This post stands at the right of the unloading door on a solvent bench and carries that door's hinges. Take x from the cabinet's middle, y back from the front face and z from the floor, in mm.

Below it is a leg, x = 827 to 865, y = 13 to 51, with its top at z = 1,028; a front panel 13 deep covers the leg's face. Above is the lintel, underside z = 1,593, y = 0 to 51. The door opening ends at x = 827 and the cabinet's side is at x = 865.

Three surface hinges lie on the front face, centred at z = 1,100.5, 1,310.5 and 1,520.5. Each takes two M5 × 16 countersunk screws, 26 apart, at x = 842, through a leaf 6.5 thick. The door weighs about 5 kg, with its centre 203 from the hinge axis. Nobody can reach behind the screws once the frame is closed. Twelve a year.

Since no nut can be held inside a closed frame, the hinge screws need threads in the post itself. I saw it from 304 box tube with 6 mm walls. An M5 thread then has 7.5 turns; the 2.5 mm wall of ordinary frame tube would give three. The screws reach 9.5 mm past the hinge leaf, so they fill the thread and end in the hollow.

The section is 38 × 51 mm. The 38 mm matches the leg's width. The 51 mm covers the leg and the 13 mm panel ahead of it, so the post is flush at front and back. Its length is the 565 mm between leg and lintel.

The six tapped holes lie 15 mm from the door's side, in three pairs. The load is light: 49 N × 203 mm / 420 mm gives a pull of 24 N between the outer hinges. Thread length sets the wall, not bending.

Sawing and drilling need no tooling, which suits 12 a year.

The model, in OpenSCAD:

```openscad
// Right door post, drawn about its own middle, which stands in the cabinet at x = 846, y = 25.5, z = 1310.5.
// z is up and the front face looks to -y.

$fn = 96;

TUBE = 38;
TUBE_DEEP = 51;
TUBE_R = 3;
TAPPED_WALL = 6;
GAP = 2;  // round doors and between panels
SILL_Z = 1028;
LINTEL_Z = 1593;
HINGE_HOLE = 16;
HINGE_HOLES = 26;
HINGE_PITCH = 210;
HINGE_IN = HINGE_HOLE - GAP / 2;  // a hinge's screws from the edge of its door or post
THREAD = 5;

length = LINTEL_Z - SILL_Z;
eps = 0.01;

function row(pitch, count, middle = 0) =
    [for (k = [0 : count - 1]) middle + pitch * (k - (count - 1) / 2)];

module box_tube(length, w, deep, wall, r) {
    difference() {
        linear_extrude(length, center = true)
            offset(r = r)
                square([w - 2 * r, deep - 2 * r], center = true);
        cube([w - 2 * wall, deep - 2 * wall, length + 2 * eps], center = true);
    }
}

// Tapped holes through the front wall
module hinge_holes(d, x) {
    for (middle = row(HINGE_PITCH, 3), z = row(HINGE_HOLES, 2, middle))
        translate([x, -TUBE_DEEP / 2 + TAPPED_WALL + eps, z])
            rotate([90, 0, 0])
                cylinder(d = d, h = TAPPED_WALL + 2 * eps);
}

difference() {
    box_tube(length, TUBE, TUBE_DEEP, TAPPED_WALL, TUBE_R);
    hinge_holes(THREAD, HINGE_IN - TUBE / 2);
}
```
